- Clamps a thrust disc on the lower end of a magnetically floating shaft, and is what the height and speed sensors read.
- Datum: the disc's lower face, measured downward. The shaft's M12 × 1 thread stands out 12 mm; the disc's bore is 16 mm.
- An inductive height sensor, 5 mm in diameter, points up on the axis with its tip at 16.6 mm. It needs an unbroken magnetic target 0.6 mm away.
- Two Hall sensors at radius 8.5 mm, 90° apart, end at the same height. They read two magnets, 3 mm in diameter and 2 mm thick, which this part carries.
- Room: a bore of 33 mm, with its floor at 17.5 mm.
- Turns at 27,000 rpm. It comes off after balancing and for bearing changes, and must go back without upsetting the balance.
- Nitrogen, with corrosive gas if the purge fails.
- 500 pieces a year.

One piece does two jobs here: a nut at the top, a sensor target at the bottom. It is therefore a blind nut, 16 mm high, with a 1.5 mm closed end that stands 0.6 mm from the height sensor. C45 is magnetic, which suits an inductive sensor, and strong enough for the thread. Bare, it would corrode when the purge fails, so it gets 0.01 mm of chemical nickel all over before the magnets go in; the thread is tapped 0.04 mm oversize to leave room for this.

The thread is 12.5 mm deep and the flat-bottomed hole 14.5 mm, so the 12 mm stud never bottoms before the disc is clamped.

Hexagon bar, 22 mm across flats, brings its spanner faces with it; the lathe faces, drills and taps. An end mill squares the bottom of the hole, as the 3.3 mm point of an 11 mm drill would pierce the closed end, and a driven tool sinks the two magnet pockets, which lie off the axis. The flats leave a 3 mm wide bearing ring outside the disc's 16 mm bore, and the corners clear the 33 mm room by 3.8 mm.

Two magnet pockets lie opposite each other at radius 8.5 mm, so they balance. At speed each magnet of about 0.12 g pushes outward with 0.00012 × 2,827² × 0.0085 = 8 N. The pocket's side wall takes this, not the glue.

The hexagon is never quite true to the thread, so the nut must also go back at the same angle. The disc comes off too and has no key, so it is first marked against the end of the stud; the nut is marked against the disc when the rotor is balanced. The disc goes back to its mark, and the nut is tightened to its own again, with fresh locking adhesive on the stud so that it can't work loose at speed.

The part in build123d (millimetres):

```python
"""Shaft nut. Its closed end, the height sensor's target, lies on z = 0.

z points up: the open end, at z = 16, meets the disc's lower face, the brief's datum.
"""

from build123d import *

SLIP = 0.05
NUT_M = 12
NUT_PITCH = 1
NUT_FLATS = 22
NUT_H = 16
NUT_DEPTH = 14.5
PULSE_R = 8.5
PULSE_D = 3
PULSE_H = 2


def polar(r, angles, z=0):
    """Upright places round the axis."""
    return [Rot(0, 0, a) * Pos(0, -r, z) for a in angles]


PULSE_PLACES = polar(PULSE_R, (90, 270))

with BuildPart() as nut:
    with BuildSketch():
        RegularPolygon(NUT_FLATS / 2, 6, major_radius=False)
    extrude(amount=NUT_H)
    with Locations((0, 0, NUT_H)):
        Hole((NUT_M - NUT_PITCH) / 2, NUT_DEPTH)
        Hole(NUT_M / 2, NUT_DEPTH - 2 * NUT_PITCH)
    with Locations(PULSE_PLACES):
        Hole(PULSE_D / 2 + SLIP, PULSE_H)

result = nut.part
```
